Needed: the end washer that holds a chain sprocket on a reducer's shaft in a shuttle's lift.

Datum is the sprocket's outer face, distances outward. The sprocket's bore is 32 mm, with a 0.5 mm chamfer and a 10 mm keyway reaching 19.3 from the axis. The shaft ends 1 mm inside the face and has an M12 thread 28 deep. The screw must clamp the sprocket back against the shaft's shoulder.

Space is tight. The end of another axle, 25 across, turns 10 mm in front of the face, with its axis 30 mm from the shaft's. Around the washer runs a chain whose plates come in to a radius of 27 mm.

The shaft turns at 12 rpm both ways and starts under load. 200 a year, in a dry, greasy place.

Only 10 mm is free in front, and an M12 cap head alone is 12 high. I sink an M12 countersunk screw flush into the washer. Its countersink is 26.9 across and 6.7 deep, and a washer 8 mm thick holds it with solid metal below. That leaves 2 mm to the other axle.

The diameter is 44. It bears on a ring 5 mm wide round the chamfered bore, reaches past the keyway, and keeps 5 mm from the chain's plates.

An M12 x 30 screw passes the 8 mm washer and the 1 mm gap, and so has 21 mm in the thread.

It is a plain turned disc of C45, zinc plated, with a 13.5 mm hole and 0.5 mm chamfers on its rims.

The model, in build123d:

```python
"""Sprocket washer."""

import functools
from build123d import *

WASHER_T = 8
SPROCKET_WASHER = (44, 12)
CLEAR = {3: 3.4, 4: 4.5, 5: 5.5, 6: 6.6, 8: 9, 10: 11, 12: 13.5}
EDGE = 0.5
SINK = 2.24  # ISO 10642 heads, times the thread


def half_section(points):
    """A turned piece's half section through (radius, z)."""
    with BuildSketch(Plane.XZ) as section:
        with BuildLine():
            Polyline(*points, close=True)
        make_face()
    return section.sketch


def bar_section(d, low, high, edge):
    return [(0, low), (d / 2 - edge, low), (d / 2, low + edge), (d / 2, high - edge), (d / 2 - edge, high), (0, high)]


def sunk_washer(d, screw_d):
    with BuildPart() as washer:
        revolve(half_section(bar_section(d, 0, WASHER_T, EDGE)), Axis.Z)
        with Locations((0, 0, WASHER_T)):
            CounterSinkHole(CLEAR[screw_d] / 2, screw_d * SINK / 2, WASHER_T, 90)
    return washer.part


@functools.cache
def make_sprocket_washer():
    """Clamps the drive sprocket against the shoulder of the reducer's shaft."""
    return sunk_washer(*SPROCKET_WASHER)


result = make_sprocket_washer()
```
